- Chassis inside a self-rolling ball. Datum in mm: ball centre, z forwards along the drive axis, y up.
- Motor: 10 round, 8 across flats, 15 long; axis (0, −6), front face z −6, boss 4 x 0.7.
- Gear pins 1 x 8: (6.35, −4.87) from z −5.2; (7.24, 1.52) from z −7. Their gears start at z −7.4 and −9.2, tip radius 5.27.
- Output pilot, steel, 1.8: on axis, ends at z −8; its gear starts at −11.1, tip radius 5.82.
- Cell 22 x 15 x 6, underside y −0.7. Board 22.4 x 0.8, underside y 6.8.
- Socket board: back at z 10; soldered legs at x ±2.4, y −0.75 and −5.05; 20 N at y −2.9.
- Ballast: radius 11.8 to 16.6, below y −5.5, z −4.7 to 3.3.
- Front housing meets at z 0, radius 17.75; screws 1.4 x 5 at (±14.3, 0), heads at z 6; locating holes 1.55 at (±7.6, 13.16).
- Rear housing: bore radius 14.75 at z −7; screws (0, 8.9), (−5.72, −6.82), heads at z −13.5.
- 50 N along z; shell radius 18.2; 200,000 yearly.

Everything is placed from one 1 mm bulkhead between z −6 and −7, with the motor in front and the gears behind. I injection mould the frame in PA6, which serves as a greased bearing for the steel pilot and takes tapping screws. One mould half forms the gear side and the hole for the motor's boss, so the gear centres don't depend on how two halves meet.

The pilot's bore is 1.88 mm. The pin seats are 2.1 mm deep and 0.98 mm wide, so the pins stand during assembly. Four crush ribs, 0.09 mm under size on diameter, hold the motor while the frame is turned over.

A shelf over the motor, 1.1 mm thick at its root, runs forward to z 10 and backs the socket board against the 20 N. Two slotted rails carry the other board over the cell. Most ribs are 1.15 mm thick at the root, with 0.6 degree draft. Two 1.4 mm pegs locate the front housing.

The model, in CadQuery:

```python
"""Core frame."""

import math
import cadquery as cq

ball_r = 21.5
draft_angle = 0.6
lead_in, fine_lead_in = 0.3, 0.15
root_round, wall_round = 0.25, 0.3
slip = 0.05
end_play = 0.1
core_r, core_wall = 17.75, 1
core_room_r = core_r - core_wall
bulkhead_front = -6
bulkhead_rear = bulkhead_front - core_wall
spigot_r = 14.7
spigot_h = 0.8
rib_t = 1.15  # at the root
cradle_top, cradle_rib_angles, cradle_rib_span, cradle_rib_z = 5, (25, 155, 205, 335), 10, (-1, 1.5)
rail_top, rail_t, rail_lap, rail_lead_in = 1, 0.9, 0.9, (0.3, 1)
shelf_half, shelf_t = 8, 1.1
leg_notch = (2, 1)
peg_d = 1.4
peg_len = 2
peg_web = 1.7
peg_r = 15.2
peg_angles = (60, 120)
ballast_stop_x = 5
pilot_d = 1.1
pilot_depth = 4.7
boss_d = 3.2
hood_screw_x, hood_boss_top, boss_web = 14.3, 5, 2.8
cover_screw_r, cover_screw_angles, cover_boss_top = 8.9, (90, 230), -12.5
motor_d = 10
motor_flats = 8
motor_corner = 0.8
motor_y = -6
motor_boss_d = 4
shift = 0.45
stages = ((9, 34), (9, 34), (9, 28))  # pinion and wheel, from the motor on
modules = (0.3, 0.3, 0.4)
wheel_z = (-7.4, -9.2, -11.1)
wheel_room = 0.25
first_gear_r = 8  # its pinion's tips stand clear of the output gear's, which the end play brings level with them
pin_d = 1
pin_len = 8
pin_boss_d = 2.6
pin_floor = (-5.2, -7)
pin_bosses_end = (-4.4, -16)
journal_play = 0.08
press = 0.09
pin_press = 0.02
stub_d = 1.8
stub_boss_d, stub_boss_top, stub_floor = 3.6, -10.8, -7.6
ballast_r = (11.8, 16.6)
ballast_top_y = -5.5
ballast_back = -4.7
cell_pouch = 20
cell_protection = 2
cell_t = 6
cell_y = -0.7
cell_w = cell_pouch + cell_protection  # pouch and taped protection board as one block
cell_room = 0.4
cell_pad_t = 1.5
board_t = 0.8
end_board_z = 10
main_board_w = 22.4
main_board_room = 0.1
main_board_y = cell_y + cell_t + cell_pad_t
main_board_face = main_board_y + board_t
usb_legs = (4.8, 4.3)


def across(radius, offset):
    """On a sphere about the centre: the distance from the axis at a height, or the height at a distance."""
    return math.sqrt(radius**2 - offset**2)


def polar(radius, angle):
    return radius * math.cos(math.radians(angle)), radius * math.sin(math.radians(angle))


def lean(height, angle=draft_angle):
    """How far a drafted wall leans over that height."""
    return abs(height) * math.tan(math.radians(angle))


def included(a, b, opposite):
    """The angle between sides a and b of a triangle."""
    return math.degrees(math.acos((a * a + b * b - opposite * opposite) / (2 * a * b)))


centre_distance = [module * sum(stage) / 2 for module, stage in zip(modules, stages)]
first_gear_angle = -90 + included(-motor_y, first_gear_r, centre_distance[0])
second_gear_angle = first_gear_angle + included(first_gear_r, centre_distance[2], centre_distance[1])
motor_at = (0, motor_y)
first_gear_at = polar(first_gear_r, first_gear_angle)
second_gear_at = polar(centre_distance[2], second_gear_angle)
pins_at = [first_gear_at, second_gear_at]
cover_screws_at = [polar(cover_screw_r, angle) for angle in cover_screw_angles]
hood_screws_at = [(hood_screw_x, 0), (-hood_screw_x, 0)]


def turned(corners, place=(0, 0)):
    """A half section through corners (r, z), revolved about an upright axis at that place."""
    return (
        cq.Workplane("XZ")
        .polyline(corners)
        .close()
        .revolve(360, (0, 0, 0), (0, 1, 0))
        .translate((*place, 0))
    )


def sector(corners, middle, span):
    """A half section through those corners, swept over a span about the axis."""
    return (
        cq.Workplane("XZ")
        .polyline(corners)
        .close()
        .revolve(span, (0, 0, 0), (0, 1, 0))
        .rotate((0, 0, 0), (0, 0, 1), middle - span / 2)
    )


def inside_corners(part):
    """The sharp edges along which two faces fold in on each other."""
    solid = part.val()

    def folds_in(edge):
        faces = edge.ancestors(solid, "Face").Faces()
        if len(faces) != 2:
            return False
        middle = edge.positionAt(0.5)
        a, b = (face.normalAt(middle).normalized() for face in faces)
        return a.getAngle(b) > math.radians(15) and solid.isInside(
            middle + (a - b).normalized() * (1 / 30) + (a + b).normalized() * (1 / 1000)
        )

    return part.edges().filter(folds_in)


def roots(part, z):
    """The inside corners where ribs and bosses rise from a floor at z."""
    return inside_corners(part).filter(lambda edge: all(abs(edge.positionAt(t).z - z) < 0.01 for t in (0, 0.5, 1)))


def rib(xs, ys, root, tip):
    """A drafted rib that rises from root, narrowing towards tip."""
    length, width = max(xs) - min(xs), max(ys) - min(ys)
    inset = lean(tip - root)
    return cq.Workplane("XZ", origin=(sum(xs) / 2, sum(ys) / 2, root)).wedge(
        length, tip - root, width, inset, inset, length - inset, width - inset, centered=(True, False, True)
    )


def post(d, root, tip, edge=0, place=(0, 0)):
    """A drafted round boss of diameter d at its tip."""
    way = math.copysign(edge, tip - root)
    end = [(d / 2, tip - way), (d / 2 - edge, tip)] if edge else [(d / 2, tip)]
    return turned([(0, root), (d / 2 + lean(tip - root), root), *end, (0, tip)], place)


def bore(d, mouth, floor, edge=lead_in, place=(0, 0)):
    """The room of a cored hole, with its lead-in."""
    way = math.copysign(edge, floor - mouth)
    return turned([(0, mouth), (d / 2 + edge, mouth), (d / 2, mouth + way), (d / 2, floor), (0, floor)], place)


def motor_block(grow, root, tip):
    """The motor's outline, grown, at the height root, narrowing towards tip."""
    r, flat = motor_d / 2 + grow, motor_flats / 2 + grow
    # centres of the rounded corners, and where these run into the round sides
    corner_r, corner_y = motor_d / 2 - motor_corner, motor_flats / 2 - motor_corner
    corner_x = across(corner_r, corner_y)
    x, y = corner_x * r / corner_r, corner_y * r / corner_r
    return (
        cq.Workplane(cq.Plane((*motor_at, root), (1, 0, 0), (0, 0, tip - root)))
        .moveTo(-corner_x, -flat)
        .lineTo(corner_x, -flat)
        .tangentArcPoint((x, -y), relative=False)
        .threePointArc((r, 0), (x, y))
        .tangentArcPoint((corner_x, flat), relative=False)
        .lineTo(-corner_x, flat)
        .tangentArcPoint((-x, y), relative=False)
        .threePointArc((-r, 0), (-x, -y))
        .tangentArcPoint((-corner_x, -flat), relative=False)
        .close()
        .extrude(abs(tip - root), taper=draft_angle)
    )


def tip_radius(module, teeth, profile_shift, addendum):
    return module * (teeth / 2 + profile_shift + addendum)


floor = bulkhead_front
shelf_y = (motor_y + motor_flats / 2 + slip, motor_y + motor_flats / 2 + slip + shelf_t)
cell_x = cell_w / 2 + cell_room
slot_y = (main_board_y - main_board_room, main_board_face + main_board_room)
rail_x = main_board_w / 2 - rail_lap
crest_r = (motor_d - press) / 2

frame = cq.Workplane(origin=(0, 0, bulkhead_rear)).circle(ball_r).extrude(core_wall)

# Motor cradle, and over it the shelf that lies under the cell and backs the USB socket
frame = frame.union(motor_block(slip + rib_t, floor, cradle_top))
frame = frame.cut(motor_block(slip + lean(cradle_top - floor), cradle_top, floor))
frame = frame.union(rib((-shelf_half, shelf_half), shelf_y, floor, end_board_z))
for side in (1, -1):
    notch = cq.Workplane(origin=(side * usb_legs[0] / 2, sum(shelf_y) / 2, end_board_z))  # room for the socket's legs
    frame = frame.cut(notch.box(leg_notch[0], 2 * shelf_t, 2 * leg_notch[1]))
    for xs, ys, top in (
        # End of the cell's pocket, the two rails for the main board, and their web to the wall
        ((cell_x, cell_x + rib_t), (shelf_y[0], slot_y[1] + rib_t / 2), rail_top),
        ((rail_x, cell_x + rib_t / 2), (slot_y[0] - rail_t, slot_y[0]), rail_top),
        ((rail_x, cell_x + rib_t), (slot_y[1], slot_y[1] + rib_t), rail_top),
        ((cell_x, core_r), (slot_y[1], slot_y[1] + rib_t), 0),
        # Seat and end of the ballast's pocket, and the web through the screw boss
        ((ballast_stop_x - rib_t, ballast_stop_x + rib_t), (-core_r, -ballast_r[0]), ballast_back),
        (((motor_d + rib_t) / 2, core_r), (ballast_top_y + end_play, ballast_top_y + end_play + rib_t), 0),
        ((cell_x + rib_t / 2, hood_screw_x), (-boss_web / 2, boss_web / 2), 0),
        ((hood_screw_x, core_r), (-rib_t / 2, rib_t / 2), 0),
    ):
        frame = frame.union(rib([side * x for x in xs], ys, floor, top))
for place in hood_screws_at:
    frame = frame.union(post(boss_d, floor, hood_boss_top, place=place))
for angle in peg_angles:
    web = rib((peg_r - peg_web / 2, core_r), (-peg_web / 2, peg_web / 2), floor, 0)
    frame = frame.union(web.rotate((0, 0, 0), (0, 0, 1), angle))

# Gear side: seats of the two pins, the bearing of the output shaft's pilot, bosses for the cover
for place, face in zip(pins_at, wheel_z):
    frame = frame.union(post(pin_boss_d, bulkhead_rear, face + end_play, place=place))
frame = frame.union(post(stub_boss_d, bulkhead_rear, stub_boss_top))
for place in cover_screws_at:
    frame = frame.union(post(boss_d, bulkhead_rear, cover_boss_top, place=place))
frame = roots(frame, bulkhead_rear).fillet(root_round)
frame = frame.cut(  # the second seat gives way to the first wheel
    cq.Workplane(origin=(*first_gear_at, wheel_z[0] + end_play))
    .circle(tip_radius(modules[0], stages[0][1], -shift, 1) + wheel_room)
    .extrude(-pin_len)
)

# The bowl round it all, with the spigot for the gearbox cover
frame = frame.intersect(cq.Workplane().sphere(core_r - core_wall / 2).rotate((0, 0, 0), (0, 0, 1), 90))
spigot_top, spigot_bore = bulkhead_rear - spigot_h, spigot_r - core_wall
bowl = (
    cq.Workplane("XZ")
    .moveTo(spigot_bore - lead_in, floor)
    .lineTo(across(core_room_r, floor), floor)
    .threePointArc(polar(core_room_r, math.degrees(math.asin(floor / core_room_r)) / 2), (core_room_r, 0))
    .lineTo(core_r, 0)
    .threePointArc(
        polar(core_r, math.degrees(math.asin(bulkhead_rear / core_r)) / 2),
        (across(core_r, bulkhead_rear), bulkhead_rear),
    )
    .lineTo(spigot_r + root_round, bulkhead_rear)
    .tangentArcPoint((spigot_r, bulkhead_rear - root_round), relative=False)
    .lineTo(spigot_r, spigot_top + lead_in)
    .lineTo(spigot_r - lead_in, spigot_top)
    .lineTo(spigot_bore, spigot_top)
    .lineTo(spigot_bore, bulkhead_rear - root_round)
    .tangentArcPoint((spigot_bore - root_round, bulkhead_rear), relative=False)
    .lineTo(spigot_bore - lead_in, bulkhead_rear)
    .close()
    .revolve(360, (0, 0, 0), (0, 1, 0))
)
frame = frame.union(bowl)
frame = (
    inside_corners(frame)
    .filter(lambda edge: edge.BoundingBox().zlen > core_wall and edge.Center().z > floor)
    .fillet(wall_round)
)
frame = roots(frame, floor).fillet(root_round)
for angle in peg_angles:
    frame = frame.union(post(peg_d, 0, peg_len, lead_in, polar(peg_r, angle)))
# lengthens the first pin's seat
frame = frame.union(post(pin_boss_d, floor, pin_bosses_end[0], place=first_gear_at))

# crush ribs centre the motor and keep it in while the frame is turned over
crush_rib = [
    (crest_r, floor),
    (crest_r + rib_t / 2, floor),
    (crest_r + rib_t / 2, cradle_rib_z[1]),
    (crest_r + lead_in, cradle_rib_z[1]),
    (crest_r + lean(cradle_rib_z[0] - floor), cradle_rib_z[0]),
]
for angle in cradle_rib_angles:
    frame = frame.union(sector(crush_rib, angle, cradle_rib_span).translate((*motor_at, 0)))

# the mouths of the board's slots
flare, depth = rail_lead_in
frame = frame.cut(
    cq.Workplane("YZ")
    .polyline([
        (slot_y[0] - flare, rail_top),
        (slot_y[0], rail_top - depth),
        (slot_y[1], rail_top - depth),
        (slot_y[1] + flare, rail_top),
    ])
    .close()
    .extrude(cell_x + lean(rail_top - floor) + slip, both=True)
)

# Cored holes
frame = frame.cut(bore(motor_boss_d + slip, floor, bulkhead_rear, fine_lead_in, motor_at))
for place, face, seat_floor in zip(pins_at, wheel_z, pin_floor):
    frame = frame.cut(bore(pin_d - pin_press, face + end_play, seat_floor, fine_lead_in, place))
frame = frame.cut(bore(stub_d + journal_play, stub_boss_top, stub_floor))
for place in hood_screws_at:
    frame = frame.cut(bore(pilot_d, hood_boss_top, hood_boss_top - pilot_depth, place=place))
for place in cover_screws_at:
    frame = frame.cut(bore(pilot_d, cover_boss_top, cover_boss_top + pilot_depth, place=place))

result = frame
```
